Design the nozzle that joins silicone hose to the tank and steel pipes of a recirculating chiller. One design serves four places:

- In the tank floor: 2 mm of 304 with a 19.15 mm hole. Below it come 25 mm of foam and a 2 mm shelf, and the hose must be clamped beneath that shelf.
- In the tank wall: 1.2 mm of 304 with a 19.15 mm hole and 25 mm of foam outside. The nozzle starts 4 mm inside the wall.
- On the ends of two 304 pipes, 19 mm outside and 1.2 mm thick.

The hose has a bore of 18 mm, is pushed on 26 mm and is held by a clamp 9 mm wide. Coolant is glycol-water or ethanol at -30 to 35 °C and up to 0.6 bar. The narrowest bore elsewhere in the loop is 11 mm. The joints to tank and pipes are permanent and must not leak. We need 2,000 a year.

All four places share a 19 mm seat, so one plain tube end of that diameter fits both the holes and the pipe ends. I turn it from stainless steel 304, which welds to its neighbours and resists the coolant.

The floor sets the length. Floor, foam and shelf take 29 mm and the hose 26; at 62 mm overall, the hose ends 7 mm below the shelf and its clamp can be reached. In the tank wall the same length leaves the hose about 6 mm outside the foam.

Two barbs with 21 mm crests stretch the 18 mm hose by 17%. Each rises over 4 mm or so towards the crest and drops over 1 mm, so the hose goes on more easily than it comes off. They fill the last 10 mm, and the clamp sits behind them on the plain 19 mm. At 0.6 bar the hose is pushed off with 0.06 MPa x 346 mm² = 21 N.

The 16 mm bore is well above the loop's narrowest 11.

The model, in CadQuery:

```python
"""Hose tail."""

import cadquery as cq

PIPE_D = 19
TAIL_L, TAIL_WALL, TAIL_BARB, TAIL_PITCH = 62, 1.5, 1, 5  # barb crests are 1.17 times the hose's bore


def turned(*profile):
    """A solid of revolution about z from (diameter, z) corners."""
    return (
        cq.Workplane("XZ")
        .polyline([(d / 2, z) for d, z in profile])
        .close()
        .revolve(360, (0, 0, 0), (0, 1, 0))
    )


def tail_end(d, length):
    """A nozzle with two barbs and a seat for the clamp behind them, from its tip, as (diameter, z)."""
    barbs = [p for k in (1, 2) for p in ((d + 2 * TAIL_BARB, length - k * TAIL_PITCH + TAIL_BARB), (d, length - k * TAIL_PITCH))]
    return [(d - TAIL_BARB, length), *barbs, (d, 0)]


d = PIPE_D
length = TAIL_L

result = turned((d - 2 * TAIL_WALL, length), *tail_end(d, length), (d - 2 * TAIL_WALL, 0))
```
